In a drone's loudspeaker, sound comes forward through a pipe and must be turned back, so that a long horn fits a short housing. Take the pipe's closed front end as datum. The pipe is 24 mm outside and 18 mm inside, with a pilot hole for a screw in its end and a 13 mm hole right across it, 18 mm back. A flat face closes the way 123.5 mm back. A second pipe runs 69 mm beside it. The part is seen from the front, in rain and sun, and is shaken by the sound. 200 are made a year.

The part is a cup over the pipe: sound leaves the cross hole, runs back between pipe and cup, and comes out at the open end. The passage should widen steadily. The inside grows from 34 to 58 mm, so the ring round the pipe grows from 455 to 2,190 mm2. The open end stops 12.5 mm short of the rear face. The sound turns there through a gap of π x 58 x 12.5 = 2,278 mm2, 4% more than the ring before it. A gap of 10 mm would be too small: it gives 1,822 mm2, 17% less than the ring.

At 62 mm across, or 64 over the ribs, two cones side by side leave 5 mm between them. A ring inside the front, 5 mm deep and 24.3 mm in bore, centres the cup on the pipe, and one screw through a 3.4 mm hole holds it.

It is moulded in ASA, with a 2 mm wall and a 2.5 mm front. ABS moulds alike, but left bare it fades and turns brittle in the sun. The cone's own slope of about 6 degrees frees it from the mould. Four outer ribs stiffen the wall and thicken toward the open end, where the mould parts.

The part in CadQuery (millimetres):

```python
"""Horn cone, moulded in ASA. Its axis is y and its front points to -y; the pipe's closed front end, the brief's datum, lies at y = -107.5."""

import cadquery as cq

CLEAR = {3: 3.4, 4: 4.5, 5: 5.5}  # clearance holes, ISO 273 medium
BAFFLE = dict(pipe=(24, 18), tip=-107.5)
CONE = dict(base=(62, 3.5), tip=(38, -110), wall=2, rib=(1.2, 3.4, 3.5))  # base: the open end, 12.5 short of the rear face at y = 16


def turned(profile):
    """Revolves a closed profile of (diameter, station) about the y axis."""
    points = [(d / 2, s) for d, s in profile]
    return cq.Workplane("XY").polyline(points).close().revolve(360, (0, 0, 0), (0, 1, 0))


(base_d, base), (tip_d, tip), (thin, thick, rib) = CONE["base"], CONE["tip"], CONE["rib"]
wall = CONE["wall"]
seat_d, floor = BAFFLE["pipe"][0] + 0.3, BAFFLE["tip"]

body = turned([(0, tip), (tip_d, tip), (base_d, base), (0, base)]).edges("<Y").fillet(4)

fins = (
    cq.Workplane("XZ", origin=(0, base, 0))
    .rect(thick, base_d + 2)
    .workplane(offset=base - (tip + 6))
    .rect(thin, tip_d + 2 * rib)
    .loft(ruled=True)
)
body = body.union(fins).union(fins.rotate((0, 0, 0), (0, 1, 0), 90))

seat = [(seat_d, floor), (seat_d + 0.3, floor + 5), (seat_d + 2.7, floor + 5), (seat_d + 3, floor)]  # centres it on the pipe
cavity = turned([(0, floor), *seat, (tip_d - 2 * wall, floor), (base_d - 2 * wall, base), (0, base)])
screw_hole = cq.Workplane("XZ", origin=(0, base, 0)).circle(CLEAR[3] / 2).extrude(base - tip)

result = body.cut(cavity).cut(screw_hole)
```
